On each drive axle of a small mobile robot, something must hold the wheel's hub 25 mm away from the outer ball bearing. The axle is 20 mm there, ground slightly under size. The bearing is a 6204 whose inner ring is about 28.6 mm across at its face, and the outer ring and seals must not be touched. The hub's face is 36 mm across. An M16 nut clamps hub, spacer and inner ring together; allow 20 kN. The first 5 mm beside the bearing lie inside a 40 mm bore in the fixed housing. The place is open to dirt and wet from the floor. Yearly need: 100.

A plain sleeve does this, turned from 303 stainless bar because it sits bare beside the wheel and 303 cuts freely.

The outside diameter is decided at the bearing. At 27 mm the sleeve stays within the 28.6 mm inner ring, so it can't rub on the seal, and it clears the housing bore by 6.5 mm all round.

The bore is 20 mm to slide over the axle, with a 0.5 mm chamfer at both ends. The chamfers ease it on and mean it can't be fitted the wrong way round. They leave an end face of π/4 × (27² − 21²) = 226 mm². At 20 kN that is 88 MPa, well below what the steel yields at.

Its 25 mm length sets the wheel's position, so both ends should be faced square to the bore.

The part in CadQuery (millimetres):

```python
"""Axle spacer. z runs outward along the axle from the robot's middle: the bearing's face is at z = 293, the hub's at z = 318."""

import cadquery as cq

housing_y = 228
housing_len = 70
housing_lip = 5
axle_d = 20
hub_y = 318
spacer_d = 27
lead = 0.5

housing_end = housing_y + housing_len

start = housing_end - housing_lip
result = (
    cq.Workplane("XY", origin=(0, 0, start))
    .circle(spacer_d / 2)
    .circle(axle_d / 2)
    .extrude(hub_y - start)
    # A lead-in chamfer at each mouth of the bore.
    .edges(cq.selectors.RadiusNthSelector(0))
    .chamfer(lead)
)
```
